We need the outer arm of a workbench vise, 1,500 a year. It holds the nut and takes the screw's whole reaction, 8.8 kN outwards when someone heaves on the handle.

Measure from the end that butts against the bench's end cap, from the top (level with the bench, 92 mm high) and from the inner face. The cap has two 10 mm holes, 26 deep, 30 from the inner face, 22 and 70 down. A block lies against the inner face as far as 195, with matching holes at 65. An M12 tie rod crosses at 177, 32 down, with a 35 × 5 washer outside.

The screw's axis is at 295, 46 down. The nut has a body 46 in diameter and 60 long, including a flange 72 × 8 at the inner face with four 4 mm screws on a 60 circle. The handle's hub comes within 70 of the inner face. People brush past the free end.

The arm is a lever: it bears near the cap, is held by the rod at 177 and is pushed outwards at 295. At the rod the moment is 8.8 kN × 118 mm = 1,040 Nm. Beech 60 thick and 92 high, less the rod's hole and the washer's recess, sees about 24 MPa there, which is well within beech's strength. At 60 mm the nut also ends flush, 10 short of the hub.

The flange sits in a 73 mm recess, 8 deep, on the inner face. The screw's reaction therefore presses it into the wood, and its four screws only keep it in place and stop it turning.

The arm runs on to 395, which leaves about 77 mm of wood beyond the nut's hole. The free end's upright corners are rounded 8 mm and the top edges along the outside and the free end 3. The washer lies flush in a 37 mm recess. Everything is routed and bored from a planed board, with dowel holes for cap and block.

CAD program (CadQuery, mm):

```python
"""Arm."""

import cadquery as cq

FRAME_H = 92
EDGE_R = 3
ARM_T = 60
ARM_L = 395
ARM_R = 8
FIT = 0.2
DOWEL_D, DOWEL_L, DOWEL_DROPS = 10, 50, (22, 70)
BLOCK_DOWEL_Y = 65
TIE_Y = 177
TIE_DROP = 32
TIE_HOLE = 13
WASHER_T = 5
WASHER_SEAT = 37
NUT_D = 46
FLANGE_D = 72
FLANGE_T = 8
FLANGE_PCD = 60
SCREW_Y = 295
SCREW_DROP = FRAME_H / 2

# rounded corners of the free end
rounded_bar = (
    cq.Workplane("XY", origin=(0, 0, -FRAME_H))
    .box(ARM_T, 2 * ARM_L, FRAME_H, centered=(False, True, False))
    .edges("|Z")
    .fillet(ARM_R)
)

arm = (
    cq.Workplane("XY", origin=(0, 0, -FRAME_H))
    .box(ARM_T, ARM_L, FRAME_H, centered=False)
    .edges(">Z and (>X or >Y)")
    .fillet(EDGE_R)
    .intersect(rounded_bar)
)

screw_face = cq.Workplane("YZ", origin=(0, SCREW_Y, -SCREW_DROP))
arm = (
    arm.copyWorkplane(screw_face)
    .circle((FLANGE_D + 1) / 2)
    .cutBlind(FLANGE_T)
    .copyWorkplane(screw_face)
    .circle((NUT_D + FIT) / 2)
    .cutBlind(ARM_T)
    .copyWorkplane(screw_face.workplane(offset=FLANGE_T))
    .polarArray(FLANGE_PCD / 2, 45, 360, 4)
    .circle(2.8 / 2)
    .cutBlind(24)
)

arm = (
    arm.copyWorkplane(cq.Workplane("YZ", origin=(ARM_T, 0, 0)))
    .pushPoints([(TIE_Y, -TIE_DROP)])
    .cboreHole(TIE_HOLE, WASHER_SEAT, WASHER_T)
)

arm = (
    arm.copyWorkplane(cq.Workplane("YZ"))
    .pushPoints([(BLOCK_DOWEL_Y, -drop) for drop in DOWEL_DROPS])
    .circle(DOWEL_D / 2)
    .cutBlind(DOWEL_L / 2 + 1)
    .copyWorkplane(cq.Workplane("XZ"))
    .pushPoints([(ARM_T / 2, -drop) for drop in DOWEL_DROPS])
    .circle(DOWEL_D / 2)
    .cutBlind(-(DOWEL_L / 2 + 1))
)

result = arm
```
